The input shaft of a cable-driven speedometer turns at up to 2,000 rpm in a greased brass neck, and needs something on its tail to stop it moving forward when the cable pushes with up to 5 N. The neck's bore is 7 mm and opens rearward into a recess 9 mm across and 3 mm deep, whose floor is the thrust face and the datum; the shaft's 6.95 mm journal ends in a shoulder 0.05 mm behind that floor, followed by a tail of 6.04 mm diameter and 2.65 mm length. Nothing may stand out of the recess, where the cable's end seats, and the part must fix the shaft's float without adjustment, on 20,000 instruments a year.

A plain ring pressed home on the shoulder fixes the float by itself: its front face stops on the shaft and also runs against the neck. No setting is needed, but that face must be square to the bore. The ring is therefore faced and reamed in one set-up on the lathe.

At 8.4 mm outside it clears the recess by 0.3 mm a side and overlaps the thrust face from 7 to 8.4 mm. That is 17 mm², so 5 N gives 0.3 MPa, light for greased steel on brass.

The 6 mm bore is 0.04 mm tight on the tail. This is 0.7% of the diameter, more than steel takes elastically, so the ring stretches, and its grip alone takes the 5 N push. A 0.2 mm chamfer leads it on. The length of 2.6 mm uses nearly the whole tail and ends 0.35 mm inside the recess.

Free-cutting steel 11SMnPb30 suits the lathe, and is blackened against rust.

The model, in CadQuery:

```python
"""Thrust collar. It is pressed home on the journal's shoulder, which sets the shaft's end float.

z = 0 is its front face, on that shoulder and 0.05 mm behind the recess's floor; z runs rearward.
"""

import cadquery as cq

CHAMFER = 0.2
COLLAR_D = 8.4
COLLAR_BORE = 6
COLLAR_L = 2.6

result = (
    cq.Workplane("XY")
    .circle(COLLAR_D / 2)
    .circle(COLLAR_BORE / 2)
    .extrude(COLLAR_L)
    .faces("<Z")
    .edges(cq.selectors.RadiusNthSelector(0))
    .chamfer(CHAMFER)
)
```
